Final wheel and shaft of a hobby servo, in one piece or several. z = 0 is the lower bearing's top face.

- Bearings: bore 5, z -3 to 0; bore 6, z 12.8 to 15.3. End play 0.2 mm.
- Driven by a 10-tooth pinion, module 0.55, 25 degrees, addendum 0.9, shift +0.3, 11.0 mm away, z 4.1 to 9.3. Discs on its axis: 15.7 mm across at z 0.4 to 1.4, and 15 mm at z 9.3 to 12.3.
- Horn: 25-tooth spline, 5.9 mm, z 17 to 20.7, kept on by a 2.6 mm thread-forming screw.
- Loads: 0.59 N m, and 81 N sideways at z 23.8.
- A potentiometer shaft enters from below: 2.5 mm, flats 1.6 mm apart from z 2.2 to 7. It must follow without lost motion.
- Fixed ribs above z 9.3, beyond radius 5.2, must stop it 96 degrees either side of centre.
- Side walls 8.8 mm from the axis.
- 300,000 yearly.

One moulding does it all: a joint between wheel and shaft would have to carry the full 0.59 N m. The teeth see 71.5 N, about 69 MPa at the root, so the material is glass-filled PBT, good for about 130. It also takes up little water, so journals and teeth keep their size.

The neighbouring discs set the shaft: 5.7 mm at the lower neck and 6.6 mm above the wheel, with 0.2 to 0.3 mm to spare. At the spline's foot, bending gives 39 MPa and torsion 21.

The 30-tooth wheel is 5.5 mm wide but cored from both sides to a 1.8 mm web, so it shrinks evenly. Shoulders trap both bearings, and small ribs on the journals make a push fit.

A socket from below takes the potentiometer's shaft. Ramps turn its flats into line, and ribs grip them without play, leaving the shaft free along them. A lug 2.4 mm wide on the web meets the fixed ribs.

The model, in build123d:

```python
"""Output gear. Here z = 0 lies 21.7 mm below the lower bearing's top face."""

import math
from collections import namedtuple
from build123d import *

DRAFT = 0.5
LEAD_IN, BLEND = 0.3, 0.4  # chamfer of seats, radius of inside corners
Stage = namedtuple("Stage", "module pinion wheel shift pressure_angle addendum")  # shift: + on the pinion, - on the wheel
STAGE_4 = Stage(0.55, 10, 30, 0.3, 25, 0.9)
BACKLASH, TIP_CLEARANCE = 0.05, 0.25  # of a pair: in mm, in modules
WHEEL_4_Z = (25, 30.5)
END_PLAY = 0.2
DECK_Z = (20.4, 21.7)
UPPER_BEARING, UPPER_BEARING_Z = (6, 10, 2.5), 34.5  # MR106
LOWER_BEARING = (5, 9, 3)  # MR95ZZ
SEAT_PLAY = 0.04
CRUSH_RIBS, CRUSH_D = 4, 0.5  # ribs in seats and on journals
PRESSED, PUSHED = 0.1, 0.04  # interference across the ribs: for the press, for a push by hand
SHAFT_D, SHAFT_TOP = 6.6, 42.4
NECK_D, NECK_TOP, JOURNAL_Z = 5.7, 23.7, 19.3  # the neck passes the lower disc
SPLINE_TEETH, SPLINE_D, SPLINE_ROOT_D, SPLINE_Z = 25, 5.9, 5.3, 38.7  # 25T servo spline
HORN_PILOT_D, HORN_PILOT_DEEP, HORN_FUNNEL = 2.2, 8.5, 2.2  # for a 2.6 thread-forming horn screw
WEB_Z, RIM_D = (27, 28.8), 12
SOCKET_D, SLOT_Z, SLOT_RAMP = 2.7, (25.5, 32.3), 1.2  # for the potentiometer's shaft
LUG_WIDTH, LUG_R, LUG_TOP = 2.4, 7, 33.2
HORN_BORE = 3.2
SPLINE_DRAFT = 0.6
POT_SHAFT_D = 2.5
POT_FLATS = 1.6
BOTTOM = (Align.CENTER, Align.CENTER, Align.MIN)


def post(at, z0, z1, d0, d1=None, mode=Mode.ADD):
    """A round boss or hole on the upright through at: d0 across at z0, d1 at z1."""
    with Locations((*at, min(z0, z1))):
        if d1 is None:
            Cylinder(d0 / 2, abs(z1 - z0), align=BOTTOM, mode=mode)
        else:
            low, high = (d0, d1) if z0 < z1 else (d1, d0)
            Cone(low / 2, high / 2, abs(z1 - z0), align=BOTTOM, mode=mode)


def crush_rib(mouth, floor, ramp=LEAD_IN):
    """A half-sunk round rib that starts with a ramp."""
    step = math.copysign(ramp, floor - mouth)
    with BuildPart() as rib:
        post((0, 0), mouth + step, floor, CRUSH_D)
        post((0, 0), mouth + step, mouth, CRUSH_D, CRUSH_D / 2)
    return rib.part


def crush_ribs(at, mouth, floor, d, way, tight):
    """Ribs that grip a ring of diameter d, in its seat (way 1) or on its journal (-1), behind the lead-in."""
    rib = crush_rib(mouth + math.copysign(1.1 * LEAD_IN, floor - mouth), floor)
    with Locations(at):
        with PolarLocations((d + way * (CRUSH_D - tight)) / 2, CRUSH_RIBS, 180 / CRUSH_RIBS):
            add(rib)


def prism(plan, high, angle=DRAFT):
    """A flat plan extruded up (or down) by high; its walls lean in by angle, or out if that is negative."""
    with BuildPart() as block:
        extrude(plan, high, dir=(0, 0, 1))
        walls = block.faces().filter_by(lambda f: abs(f.normal_at().Z) < 0.5)
        draft(walls, Plane(plan.faces()[0].center(), z_dir=(0, 0, high)), angle)
    return block.part


def rings(builder, *places):
    """The circular edges at the given (height, diameter) places."""
    return builder.edges().filter_by(GeomType.CIRCLE).filter_by(lambda e: any(abs(e.arc_center.Z - z) < 0.01 and abs(2 * e.radius - d) < 0.3 for z, d in places))


def half_section(points):
    """A half section (radius, z), to be revolved about z."""
    with BuildSketch(Plane.XZ) as section:
        with BuildLine():
            Polyline(points, close=True)
        make_face()
    return section.sketch


def polar(r, a):
    return (r * math.cos(a), r * math.sin(a))


def teeth(z, stage, count, shift, first):
    """Involute spur teeth with full-round roots at height z; the first tooth points at the angle first."""
    module, alpha, step = stage.module, math.radians(stage.pressure_angle), 2 * math.pi / count
    pitch_r = module * count / 2
    base_r, tip_r, root_r = pitch_r * math.cos(alpha), pitch_r + module * (stage.addendum + shift), pitch_r - module * (stage.addendum + TIP_CLEARANCE - shift)

    def roll(r):
        return math.acos(min(base_r / r, 1))

    def half_angle(r):
        return (math.pi / 2 + 2 * shift * math.tan(alpha) - BACKLASH / module / 2) / count + math.tan(alpha) - alpha - math.tan(roll(r)) + roll(r)

    def round_root(r):
        """The radius down to which an arc reaches that is tangent to both flanks of a gap at r."""
        gap = step / 2 - half_angle(r)
        return r * (math.cos(roll(r)) - math.sin(gap)) / math.cos(roll(r) + gap)

    foot_r = min((root_r + module * k / 200 for k in range(200)), key=lambda r: abs(round_root(r) - root_r))
    start_r = base_r if base_r > foot_r + module / 20 else foot_r
    radii = [start_r + (tip_r - start_r) * (k / 4) ** 1.5 for k in range(5)]
    foot, land = half_angle(start_r), half_angle(tip_r)
    edges = []
    for k in range(count):
        a = math.radians(first) + k * step
        for side in (-1, 1):
            edges.append(Edge.make_spline([Vector(polar(r, a + side * half_angle(r))) for r in radii]))
            if start_r > foot_r:
                edges.append(Edge.make_line(polar(foot_r, a + side * foot), polar(start_r, a + side * foot)))
        edges.append(Edge.make_three_point_arc(polar(tip_r, a - land), polar(tip_r, a), polar(tip_r, a + land)))
        edges.append(Edge.make_three_point_arc(polar(foot_r, a + foot), polar(root_r, a + step / 2), polar(foot_r, a + step - foot)))
    return Pos(0, 0, z) * Face(Wire(edges))


def cut_wheel(stage, z0, z1, toward):
    """The stage's wheel, with a gap facing its pinion."""
    extrude(teeth(z0, stage, stage.wheel, -stage.shift, toward + 180 / stage.wheel), z1 - z0, dir=(0, 0, 1))


def spline(z, under=0.0, turn=0.0):
    """The 25T servo spline at height z, smaller on its diameters by under."""
    step = 2 * math.pi / SPLINE_TEETH
    corners = [(SPLINE_ROOT_D, -0.38), (SPLINE_D, -0.12), (SPLINE_D, 0.12), (SPLINE_ROOT_D, 0.38)]
    with BuildSketch(Plane.XY.offset(z)) as section:
        Polygon(*[polar((d - under) / 2, math.radians(turn) + (k + part) * step) for k in range(SPLINE_TEETH) for d, part in corners], align=None)
    return section.sketch


axis, low, high = (0, 0), *WHEEL_4_Z
lower_shoulder, upper_shoulder = DECK_Z[1], UPPER_BEARING_Z - END_PLAY
with BuildPart() as shaft_end:
    add(prism(spline(SPLINE_Z), SHAFT_TOP - SPLINE_Z, SPLINE_DRAFT))
    revolve(half_section([(SPLINE_D / 2 - 0.4, SHAFT_TOP), (SPLINE_D / 2 + 0.1, SHAFT_TOP), (SPLINE_D / 2 + 0.1, SHAFT_TOP - 0.5)]), Axis.Z, mode=Mode.SUBTRACT)
with BuildPart() as cheek:  # one side of the slot for the potentiometer's shaft: a ramp that turns its flat into line, and two ribs that bear on it
    face, back = (POT_FLATS + SEAT_PLAY) / 2 + 0.03, SOCKET_D / 2 + 0.1
    with BuildSketch(Plane.XZ):
        Polygon((back, SLOT_Z[0] - SLOT_RAMP), (back, SLOT_Z[1]), (face, SLOT_Z[1]), (face, SLOT_Z[0]), align=None)
    extrude(amount=back, both=True)
    rib = crush_rib(SLOT_Z[0] + LEAD_IN, SLOT_Z[1])
    with Locations([((POT_FLATS + CRUSH_D - PRESSED) / 2, side * POT_SHAFT_D / 4) for side in (-1, 1)]):
        add(rib)
with BuildPart() as gear:
    # wheel, cored from both sides
    cut_wheel(STAGE_4, low, high, -90)
    post(axis, WEB_Z[1], high, RIM_D - 0.2, RIM_D, Mode.SUBTRACT)
    post(axis, low, WEB_Z[0], RIM_D + 0.1, RIM_D, Mode.SUBTRACT)
    # shaft above the wheel: shoulder, journal of the upper bearing, spline
    post(axis, WEB_Z[1], upper_shoulder, SHAFT_D + 0.1, SHAFT_D)
    post(axis, upper_shoulder, SPLINE_Z, UPPER_BEARING[0] - SEAT_PLAY)
    crush_ribs(axis, UPPER_BEARING_Z + UPPER_BEARING[2] + 2 * LEAD_IN, upper_shoulder, UPPER_BEARING[0], -1, PUSHED)
    add(shaft_end.part)
    post(axis, SHAFT_TOP, SHAFT_TOP - HORN_PILOT_DEEP, HORN_PILOT_D + 0.1, HORN_PILOT_D - 0.1, Mode.SUBTRACT)
    post(axis, SHAFT_TOP, SHAFT_TOP - HORN_FUNNEL, HORN_BORE + 0.1, HORN_PILOT_D, Mode.SUBTRACT)
    # shaft under the wheel: neck, shoulder, journal of the lower bearing
    post(axis, low, WEB_Z[0], SHAFT_D, SHAFT_D + 0.1)
    post(axis, NECK_TOP, low, NECK_D + 0.05, SHAFT_D)
    post(axis, lower_shoulder, NECK_TOP, NECK_D, NECK_D + 0.05)
    post(axis, JOURNAL_Z, lower_shoulder, LOWER_BEARING[0] - SEAT_PLAY)
    chamfer(gear.edges().group_by(Axis.Z)[0], 0.2)
    crush_ribs(axis, JOURNAL_Z, lower_shoulder, LOWER_BEARING[0], -1, PUSHED)
    fillet(rings(gear, *[(z, d) for z in WEB_Z for d in (RIM_D, SHAFT_D)]), BLEND)
    # stop lug, away from the pinion at mid travel
    with BuildSketch(Plane.XY.offset(WEB_Z[1]), mode=Mode.PRIVATE) as lug:
        Rectangle(LUG_WIDTH, LUG_R, align=(Align.CENTER, Align.MIN))
    add(prism(lug.sketch, LUG_TOP - WEB_Z[1]))
    # socket for the potentiometer's shaft: it grips the flats without lost motion, and leaves the shaft free along them
    post(axis, JOURNAL_Z, SLOT_Z[1], SOCKET_D + 0.1, SOCKET_D - 0.05, Mode.SUBTRACT)
    with PolarLocations(0, 2):
        add(cheek.part)

result = gear.part
```
